- Holds the front ball bearing of a small motor in its cap, and sets the motor's two bearings against each other with 30 N.
- Datum: the cap's open end. The cap is aluminium, threaded M15 x 0.5 for 3.5 mm, then 14.5 bore for 0.75 mm.
- Bearing 7 x 14 x 5: its face lies 3.5 deep, and up to 0.6 deeper as lengths vary. Outer ring 12.4 inside; inner ring 9.2 outside, turning at up to 1,200 rpm.
- A shaft, 7 across, passes through and stands out by 0.5.
- The ring takes a further 75 N of thrust from the bearing.
- It is set last, from outside, with a 6 mm screw about 100 long already standing out of the shaft.
- It may not stand out of the cap, and must not loosen.
- 1,000 pieces yearly.

Only the bearing's outer ring may be touched, and it must be pressed squarely. Nose, recess and thread are therefore turned in one holding, from C360 brass, which cuts cleanly and does not gall in an aluminium thread.

The ring is 3.5 long, so it ends flush with the cap when the bearing lies at its nominal depth. The M15 x 0.5 thread takes 2.3 of that. With the bearing 0.6 deeper the thread still ends at 2.9, inside the cap's 3.5. The nose ahead of it is 13.9 across and passes through the 14.5 bore.

A recess 12.2 across and 0.5 deep keeps the face off the inner ring. The 8 mm bore clears the shaft by 0.5 all round.

The long screw rules out a central key. Two 1.2 mm holes, 10.6 apart, take a tubular pin spanner that slides over it. Thread lock holds the setting.

CAD program (OpenSCAD, mm):

```openscad
// Lock ring. z = 0 is its outer face.

$fn = 96;

eps = 0.01;
EDGE = 0.3;  // chamfer on edges and lead-ins
M15 = 15;
// M15 x 0.5
LOCK_L = 3.5;
LOCK_THREAD = 2.3;
LOCK_NOSE = 13.9;
LOCK_BORE = 8;
// it bears on the outer ring only
LOCK_RECESS = 12.2;
LOCK_RECESS_H = 0.5;
// holes for a pin spanner
LOCK_PINS = 10.6;
LOCK_PIN_D = 1.2;

module ring_body() {
    rotate_extrude()
        polygon([
            [LOCK_BORE / 2, 0],
            [M15 / 2, 0],
            [M15 / 2, LOCK_THREAD - EDGE],
            [M15 / 2 - EDGE, LOCK_THREAD],
            [LOCK_NOSE / 2, LOCK_THREAD],
            [LOCK_NOSE / 2, LOCK_L],
            [LOCK_RECESS / 2, LOCK_L],
            [LOCK_RECESS / 2, LOCK_L - LOCK_RECESS_H],
            [LOCK_BORE / 2, LOCK_L - LOCK_RECESS_H]
        ]);
}

difference() {
    ring_body();
    for (side = [-1, 1])
        translate([side * LOCK_PINS / 2, 0, -eps])
            cylinder(d = LOCK_PIN_D, h = LOCK_L + 2 * eps);
}
```
